- Folding arm that carries one motor of a small quadcopter. 60,000 a year.
- Datum: hinge axis at the arm's underside; x toward the motor, z up; mm.
- Hinge: post 6.4 across; a shim below z 0, hold-down ribs at z 7.1.
- Detent: a sprung vee, nose radius 2.3, presses with 10 N between z 2.6 and 7. It meets the arm at −150° from x when open and at 90° when folded.
- Stops: flat walls 4.32 from the arm's centreline, at both ends of 120° of travel.
- Motor at x 75: base 16 across at z 6.8, three M1.6 screws from below on a 10 mm circle; rotating bell 18.6 across, from z 9.5 up.
- Three 0.8 mm wires run from motor to hinge and leave above z 7.
- A cover closes the underside, with 1.4 mm screws at x 23, 39 and 55.
- Load: 5 N up or down at the motor.
- The arm must show that it takes clockwise blades.

The wires need a channel and the cover closes it from below, so the arm is an upside-down trough. I mould it in ABS with 1.1 mm walls, 8.6 mm wide and 11.5 high along the ridge.

The load peaks at the hinge. The ring is 11 mm across with a 6.6 bore and 7 mm high, which leaves 2.2 mm on one side and 1.4 on the other, where a notch cuts in. There, 5 N x 75 mm gives about 13 MPa, well inside what ABS takes. The root runs to x 8.3, with only a 3.2 mm slot on top for the wires, and the trough's sides are 2 mm thick just beyond it. Left solid, the root would be a lump 5 mm thick between the bore and x 8.3, over four times the 1.1 mm walls, and would sink and hold voids right beside the hinge. So I core it from below with a pocket from x 4.8 to 6.8, 4.6 mm wide and 5.5 deep. No spot round the pocket is thicker than about 3 mm. That leaves 2 mm sides 7 mm high, which alone take the 5 N at about 11 MPa.

Two notches in the ring's rim take the vee. It drops 0.6 mm into them, and they lie 0.25 mm past the stops, so the spring keeps pressing the arm against its wall.

The motor sits in a shallow well on a 1.6 mm floor. The rim ends at z 8.9, which is 0.6 below the bell. A pip 0.3 mm high on the ridge marks the clockwise side.

CAD program (build123d, mm):

```python
"""Rear arm right."""

import math
from functools import cache
from typing import NamedTuple
from build123d import *

WALL = 1.1
DRAFT, FINE_DRAFT = 1.0, 0.5
LEAD_IN = 0.3


class Tapping(NamedTuple):
    d: float
    length: float
    head: float
    head_h: float
    pilot: float
    clear: float
    boss: float


SMALL_SCREW = Tapping(1.4, 5, 2.7, 1.15, 1.1, 1.7, 3.3)
POST_D = 6.4
RING_D = 11
RING_PLAY = 0.2
STEP_X, STEP_R = 6.3, 0.8  # the beam rises from the ring here
ROOT_X, WIRE_SLOT_W = 8.3, 3.2  # the root reaches so far, and the wires cross it in a slot
ROOT_CORE, ROOT_ROOF = [(4.8, 2.3, 0.5), (6.8, 2.3, 0.5)], 1.5  # a pocket from below keeps the root from sinking; the roof left above it
RING_WEB = [(1.4, 5.25), (5.6, 4.2)]
THROAT = [(0, 2.3), (10.5, 2.3), (18, 5), (18, 9), (0, 9)]  # doubles a beam's wall where the open stop bears
LEAF_H = 4.4
LEAF_T = 0.46
LEAF_BEND_R = 4 * LEAF_T
NOTCH_DEPTH, NOTCH_FLANK, NOTCH_R = 0.6, 33, 2  # how far the vee drops in; the notch's sides and floor
NOTCH_LEAD = 0.25  # a notch lies so far past its stop, so that the vee bears on one side and presses the arm home
LEAF_NOSE_R = LEAF_BEND_R + LEAF_T


class Arm(NamedTuple):
    pivot: tuple
    z: float
    sweep: float
    fold: float
    length: float
    ring_h: float
    pod_z: tuple
    plan: tuple
    section: tuple
    underside: tuple
    screws: tuple
    ribs: tuple  # direction and reach of the ribs that hold the ring down; the wires pass outside the short one


FRONT = Arm(pivot=(26, -35), z=36.5, sweep=-30, fold=116, length=78, ring_h=4.8, pod_z=(-3, 6.4),
            plan=((3.7, 4.5), (9, 4.5, 6), (15, 6, 12), (68.5, 6, 4), (73, 8.2)),
            section=((-10, 3.3), (-5.3, 7.05), (5, 8.8), (10, 4.8)),
            underside=((-25, 0), (62, 0, 10), (70, -3, 10), (110, -3)), screws=(22, 56), ribs=((-105, 5.2), (105, 4.2)))
REAR = Arm(pivot=(26.7, 36.5), z=13, sweep=30, fold=-120, length=75, ring_h=7, pod_z=(0, 8.9),
           plan=((3.7, 4.3), (64.8, 4.3, 4), (68.5, 7)),
           section=((-9, 5.2), (-2.7, 11.5), (2.7, 11.5), (9, 5.2)),
           underside=((-25, 0), (110, 0)), screws=(23, 39, 55), ribs=((65, 5.2), (-100, 4.2)))
ROOT_RAMP = [(0, 5.9), (22, 9.4), (22, 15), (0, 15)]  # x, z: the front beam dips under the shoulder
ROOT_SCOOP = [(2, -9), (17, -9), (17, -1.2, 1), (2, -1.2)]  # in the top of the rear beam
ROOT_SCOOP_Z = 9.6
POD_D, LEAD_HOLE = 19.9, (-8.4, -5.6, 1.7)
WELL_DEPTH, WELL_FLOOR, WELL_HOLE_D = 2.1, 1.6, 4.8  # the bell runs 0.6 above the pod's rim
NIB = [(6, 4.2), (13.8, 2.6, 0.6)]  # from the motor's axis
NIB_SIDE = [(5, -4), (15, -4), (15, -0.8), (8.6, 6.6), (5, 6.6)]
NIB_SLOT = [(9.8, 1.6), (12.7, 1.5)]
LEG_SCREW = (11.25, 0)
POD_SCREWS = [(2.9, 5), (2.9, -5)]
MARK_D, MARK_H, MARK_BACK = 2, 0.3, 16  # a pip marks the clockwise blades and their arms, this far from the motor
CUP_H = 2.3
BASE_D = 16
MOUNT_R = 5
MOUNT_D = 1.6
SUB, CLIP = Mode.SUBTRACT, Mode.INTERSECT
FORWARD = Plane.XZ  # x, z; its normal points to -y
SIDEWAYS = Plane.YZ  # y, z


def slope(angle):
    return math.tan(math.radians(angle))


def polar(r, angle):
    return r * math.cos(math.radians(angle)), r * math.sin(math.radians(angle))


def rect(x0, x1, y0, y1, r=0):
    return [(x0, y0, r), (x1, y0, r), (x1, y1, r), (x0, y1, r)]


def about_x(half):
    return [*half, *((x, -y, *rest) for x, y, *rest in reversed(half) if y)]


def closed(line, level):
    """An open line, closed down or up to a level."""
    return [*line, (line[-1][0], level), (line[0][0], level)]


def sketch(corners, z=0, inset=0, plane=Plane.XY):
    """The face of an outline at height z, with its sides moved in by inset."""
    points = [Vector(*c[:2]) for c in corners]
    sense = math.copysign(1, sum(a.cross(b).Z for a, b in zip(points, points[1:] + points[:1])))
    bends = []
    for k, (point, corner) in enumerate(zip(points, corners)):
        come, go = (point - points[k - 1]).normalized(), (points[(k + 1) % len(points)] - point).normalized()
        turn = math.atan2(come.cross(go).Z, come.dot(go))
        inward = Vector(0, 0, sense).cross(come + go).normalized()
        point += inward * (inset / math.cos(turn / 2))
        convex = math.copysign(1, turn * sense)
        r = max(corner[2] - convex * inset, 0.15) if corner[2:] and corner[2] else 0
        reach, rise = r * math.tan(abs(turn) / 2), r / math.cos(turn / 2) - r
        bends.append((point - come * reach, point + inward * convex * rise, point + go * reach))
    edges = []
    for (start, middle, end), following in zip(bends, bends[1:] + bends[:1]):
        if start != end:
            edges.append(Edge.make_three_point_arc(start, middle, end))
        edges.append(Edge.make_line(end, following[0]))
    return Face(Wire(edges)).moved(plane.offset(z).location)


def pad(corners, z0, z1, draft=0, inset=0, at=None, plane=Plane.XY, mode=Mode.ADD, both=False):
    """Extrudes an outline from z0 to z1, narrowing that way by the draft. It is true to size at z0, or at `at`; both adds its mirror image."""
    way = math.copysign(slope(draft), draft * (z1 - z0))
    start, end = (sketch(corners, z, inset + (z - (z0 if at is None else at)) * way, plane) for z in (z0, z1))
    solid = loft([start, end], ruled=True, mode=Mode.PRIVATE) if draft else extrude(start, z1 - z0, dir=plane.z_dir, mode=Mode.PRIVATE)
    add([solid, solid.mirror(Plane.YZ)] if both else solid, mode=mode)


def turned(profile, places=((0, 0),), plane=Plane.XY, mode=Mode.ADD):
    """Revolves a profile of (radius, z) about the plane's normal, at each of the places."""
    solid = revolve(sketch(profile, plane=Plane.XZ), Axis.Z, mode=Mode.PRIVATE)
    add([solid.moved(plane.location * Location(place)) for place in places], mode=mode)


def post(places, d, z0, z1, draft=FINE_DRAFT, lead=0, plane=Plane.XY, mode=Mode.ADD):
    """Round bosses, d across at z0 and narrowing toward z1, with a chamfer at the tip."""
    r = d / 2 - abs(z1 - z0) * slope(draft)
    tip = [(r, z1 - math.copysign(lead, z1 - z0)), (r - lead, z1)] if lead else [(r, z1)]
    turned([(0, z0), (d / 2, z0), *tip, (0, z1)], places, plane, mode)


def bore(places, d, z0, z1, draft=FINE_DRAFT, lead=0, plane=Plane.XY):
    """Round holes, d across at their mouth z0, with a chamfer there."""
    mouth = [(d / 2 + lead, z0), (d / 2, z0 + math.copysign(lead, z1 - z0))] if lead else [(d / 2, z0)]
    turned([(0, z0), *mouth, (d / 2 - abs(z1 - z0) * slope(draft), z1), (0, z1)], places, plane, SUB)


def screw_boss(places, screw, face, root, grip=WALL, plane=Plane.XY):
    """Bosses from root to face, cored for a screw that has first passed through grip."""
    way = math.copysign(1, root - face)
    post(places, screw.boss + 2 * abs(root - face) * slope(DRAFT), root, face, DRAFT, plane=plane)
    bore(places, screw.pilot, face, face + way * (screw.length - grip + 0.5), 0, 0.15, plane)


def frame(at, angle=0):
    return Plane(Location(at, (0, 0, angle)))


@cache
def arm_skin(arm, inset=0):
    """The beam and the pod as one solid. With an inset it is the room inside, open below."""
    low, top = arm.pod_z
    motor, under = [(arm.length, 0)], low - 1 - inset
    with BuildPart() as skin:
        pad(about_x(arm.plan), under, 13, DRAFT, inset, at=0)
        pad(closed(arm.section, -9), 0, arm.length, inset=inset, plane=SIDEWAYS, mode=CLIP)
        if arm is FRONT:
            pad(ROOT_RAMP, -12, 12, inset=-inset, plane=FORWARD, mode=SUB)
        else:
            pad(ROOT_SCOOP, ROOT_SCOOP_Z - inset, 13, -25, -0.7 * inset, mode=SUB)
        ceiling = top - (WELL_DEPTH + WELL_FLOOR if inset else 0)
        r = POD_D / 2 - 0.3 + inset
        bell_room = [(0, ceiling), (r - 0.1, ceiling), (r, top - 0.5 * inset + 0.1), (r + 6, top + 5 - 0.5 * inset), (0, top + 5)]
        turned(bell_room, motor, mode=SUB)
        post(motor, POD_D - 2.2 * inset + 2 * (low - under) * slope(DRAFT), under, ceiling, DRAFT)
    return skin.part


@cache
def under_arm(arm, inset=0):
    with BuildPart() as region:
        pad(closed(arm.underside, -45), -40, 40, inset=-inset, plane=FORWARD)
    return region.part


def throat(play=0):
    for s in (1, -1):
        pad([(x, s * y) for x, y in THROAT], -5, 14, -DRAFT, -play, at=0, mode=SUB)


@cache
def arm_channel(arm):
    """The room inside. It ends at the root, where it opens into the wires' slot."""
    with BuildPart() as channel:
        add(arm_skin(arm, WALL))
        pad(rect(0, ROOT_X, -9, 9), 14, -5, DRAFT, at=arm.ring_h, mode=SUB)
        throat()
    return channel.part


def detent_notch(arm, turn, lead):
    """The vee in the ring's rim that faces the leaf when the arm is folded by turn."""
    flank, wide = math.radians(NOTCH_FLANK), 3
    apex = RING_D / 2 - NOTCH_DEPTH + LEAF_NOSE_R - (LEAF_NOSE_R + abs(lead) * math.sin(flank)) / math.cos(flank)
    mouth = apex + wide * math.tan(flank)
    pad([(apex, lead, NOTCH_R), (mouth, lead - wide), (mouth, lead + wide)], 0, arm.ring_h, -FINE_DRAFT, at=arm.ring_h - LEAF_H,
        plane=frame((0, 0, 0), 180 - arm.sweep - turn), mode=SUB)


@cache
def arm_body(arm):
    low, top = arm.pod_z
    pod, floor = frame((arm.length, 0, 0)), top - WELL_DEPTH
    with BuildPart() as nib:
        pad(about_x(NIB), low, top, DRAFT, plane=pod)
        pad([(arm.length + x, z) for x, z in NIB_SIDE], -9, 9, plane=FORWARD, mode=CLIP)
    with BuildPart() as bosses:
        screw_boss([(x, 0) for x in arm.screws], SMALL_SCREW, CUP_H, 13)
        add(arm_skin(arm, WALL / 2), mode=CLIP)
    with BuildPart() as body:
        add(arm_skin(arm))
        add(under_arm(arm), mode=SUB)
        if arm is FRONT:
            add(nib.part)
            pad(about_x(NIB_SLOT), low + WALL, top, -FINE_DRAFT, plane=pod, mode=SUB)
            bore([LEG_SCREW], SMALL_SCREW.clear, low, low + WALL, 0, plane=pod)
        step = [(-9, arm.ring_h), (STEP_X, arm.ring_h, STEP_R), (STEP_X + (14 - arm.ring_h) * slope(DRAFT), 14), (-9, 14)]
        pad(step, -9, 9, plane=FORWARD, mode=SUB)
        pad(rect(0, ROOT_X + 1, -WIRE_SLOT_W / 2, WIRE_SLOT_W / 2, STEP_R), arm.ring_h, 14, -DRAFT, mode=SUB)
        post([(0, 0)], RING_D, 0, arm.ring_h)
        pad(about_x(RING_WEB), 0, arm.ring_h, FINE_DRAFT)
        add(arm_channel(arm), mode=SUB)
        pad(about_x(ROOT_CORE), 0, arm.ring_h - ROOT_ROOF, DRAFT, mode=SUB)
        add(bosses.part)
        bore([(0, 0)], POST_D + RING_PLAY, 0, arm.ring_h, lead=LEAD_IN)
        lead = math.copysign(NOTCH_LEAD, arm.fold)
        detent_notch(arm, 0, lead)
        detent_notch(arm, arm.fold, -lead)

        # Motor seat
        post([(0, 0)], BASE_D + 1.4, floor, top + 1, -DRAFT, plane=pod, mode=SUB)
        bore([polar(MOUNT_R, a) for a in (0, 120, 240)], MOUNT_D + 0.3, floor, floor - WELL_FLOOR, 0, plane=pod)
        bore([(0, 0)], WELL_HOLE_D, floor, floor - WELL_FLOOR, 0, plane=pod)
        pad(rect(*LEAD_HOLE[:2], -LEAD_HOLE[2], LEAD_HOLE[2], 0.6), floor - WELL_FLOOR, floor, plane=pod, mode=SUB)
        if arm is FRONT:
            post(POD_SCREWS, SMALL_SCREW.boss + 0.2, floor - WALL / 2, low + CUP_H, DRAFT, plane=pod)
            bore(POD_SCREWS, SMALL_SCREW.pilot, low + CUP_H, floor, 0, 0.15, pod)
    return body.part


def hand_mark(x, z):
    post([(x, 0)], MARK_D + 0.3, z - 0.4, z + MARK_H, 12)


with BuildPart() as arm:
    add(arm_body(REAR).mirror(Plane.XZ))
    hand_mark(REAR.length - MARK_BACK, REAR.section[1][1])

result = arm.part
```
